Carry a clock's minute hand and drive the motion work, with a slipping drive so that the hand can be set. Depths are from the dial's face: minus in front, plus behind.

- Inside turns a 1.5 mm shaft, right through.
- Outside turns the hour pipe: bore 3.7 at -3.5, widening to 3.9 at 9.2, where it ends.
- Hand: 3.4 mm hole, 1 mm long, front at -5.2, put on with a push.
- Driven wheel: 45 teeth, module 0.5, 20 degrees, shift -0.4, at 9.6 to 10.8; axis 14.95 away; reduction 3:1.
- Driving wheel: 1 mm thick, at 11.3 to 12.3, with a springy opening of 4.5 mm. It should slip at about 3 N mm.
- Bearing: a 4.15 hole in a plate at 12.8 to 14.3. Another wheel starts at 14.5.
- 200,000 a year.

One acetal moulding does it all, as a row of steps along the bore.

From the front comes a ribbed seat, 3.5 mm across, that the hand is pressed on. The pipe behind it thickens from 3.5 to 3.7 by its draft, in step with the hour pipe's bore, so about 0.2 mm of play remains along its length. Fifteen teeth, from 9.3 to 11.3, give the 3:1.

Their rear face is the stop for the driving wheel. Its springy opening sits on a 5 mm seat and is spread by 0.5, which makes the grip that slips in setting. Next is a 4 mm journal with 0.15 play; its shoulder stands 0.2 off the plate, and its end is chamfered to find the hole.

The bore is 1.7 mm at the front and 2.0 at the rear, so one long core pin forms it from behind. At the hand's seat the wall is still 0.7 mm under the grooves between the ribs.

The model, in CadQuery:

```python
"""Minute pipe."""

from math import acos, cos, degrees, pi, radians, sin, tan
import cadquery as cq

DRAFT = 0.5
PLAY, GRIP = 0.2, 0.1  # on the diameter of moulded running fits and of press fits
RIB_PITCH, RIB_GROOVE = 0.8, 0.4  # straight knurl of the press seats in plastic
HANDS = {"alarm": (-1.8, 7.4, 9.5, -90), "hour": (-3.5, 5.4, 7.8, -56), "minute": (-5.2, 3.4, 7, 60), "second": (-6.9, 3.4, 6, 215)}
HAND_T, HAND_COLLAR = 0.4, 0.6
PLATE = 12.8
PLATE_T = 1.5
MINUTE_MESH = (15, 45, 0.5)
PRESSURE_ANGLE = 20
SHIFT = 0.4
PINION_ADDENDUM = 0.9
DEDENDUM = 1.35
LEAD_IN = 0.4
HOUR_Z = (7.6, 9.2)
MINUTE_Z = (11.3, 12.3)
END_PLAY = 0.2
SHAFT_D = 1.5
JOURNAL_D = 4
CLUTCH_D = 5


def polar(r, angle):
    return r * cos(radians(angle)), r * sin(radians(angle))


PLATE_BACK = PLATE + PLATE_T


def rod(d, base, end):
    """A round pin or hole down from its base, d across at its end and wider toward its base by the draft."""
    height = base - end
    cone = cq.Solid.makeCone(d / 2 + height * tan(radians(DRAFT)), d / 2, height, cq.Vector(0, 0, base), cq.Vector(0, 0, -1))
    return cq.Workplane(obj=cone)


def ribbed(d, base, end):
    """A plastic shaft whose ribs are crushed by a mate of diameter d."""
    count = round(pi * d / RIB_PITCH)
    shaft = cq.Workplane("XY", origin=(0, 0, base)).circle((d + GRIP) / 2).extrude(end - base)
    grooves = (
        cq.Workplane("XY", origin=(0, 0, base))
        .polarArray((d + GRIP) / 2, 180 / count, 360, count)
        .circle(RIB_GROOVE / 2)
        .extrude(end - base)
    )
    return shaft.cut(grooves)


def teeth(count, module, shift, addendum, backlash, z):
    """Outline of involute teeth at height z, the first on +X."""
    alpha = radians(PRESSURE_ANGLE)
    base, tip, root = (module * r for r in (count / 2 * cos(alpha), count / 2 + shift + addendum, count / 2 + shift - DEDENDUM))

    def half_width(r):
        roll = acos(min(base / r, 1))
        return degrees((pi / 2 + 2 * shift * tan(alpha) - backlash / module) / count + tan(alpha) - alpha - tan(roll) + roll)

    flank = [(r, half_width(r)) for r in (root, (max(base, root) + tip) / 2, tip)]
    outline = cq.Workplane("XY", origin=(0, 0, z)).moveTo(*polar(root, -flank[0][1]))
    for angle in (360 * i / count for i in range(count)):
        up, down = ([polar(r, angle + side * w) for r, w in flank] for side in (-1, 1))
        next_root = polar(root, angle + 360 / count - flank[0][1])
        outline = (
            outline.threePointArc(up[1], up[2])
            .lineTo(*down[2])
            .threePointArc(down[1], down[0])
            .lineTo(*next_root)
        )
    return outline.close()


pipe_root = HOUR_Z[1] + 0.1
front, seat = HANDS["minute"][:2]
seat_end = front + HAND_T + HAND_COLLAR

# Pinion, clutch seat and journal
minute = (
    teeth(MINUTE_MESH[0], MINUTE_MESH[2], SHIFT, PINION_ADDENDUM, 0, pipe_root)
    .extrude(MINUTE_Z[0] - pipe_root)
    .faces(">Z")
    .workplane(origin=(0, 0, 0))
    .circle(CLUTCH_D / 2)
    .extrude(PLATE - END_PLAY - MINUTE_Z[0])
    .faces(">Z")
    .workplane(origin=(0, 0, 0))
    .circle(JOURNAL_D / 2)
    .extrude(PLATE_BACK - PLATE + END_PLAY)
    .faces(">Z")
    .edges()
    .chamfer(LEAD_IN)
)

# A pipe from its root to the seat of its hand, and the bore through the whole piece
minute = (
    minute.union(rod(seat + GRIP, pipe_root, seat_end))
    .union(ribbed(seat, front, seat_end))
    .cut(rod(SHAFT_D + PLAY, PLATE_BACK, front))
)

result = minute
```
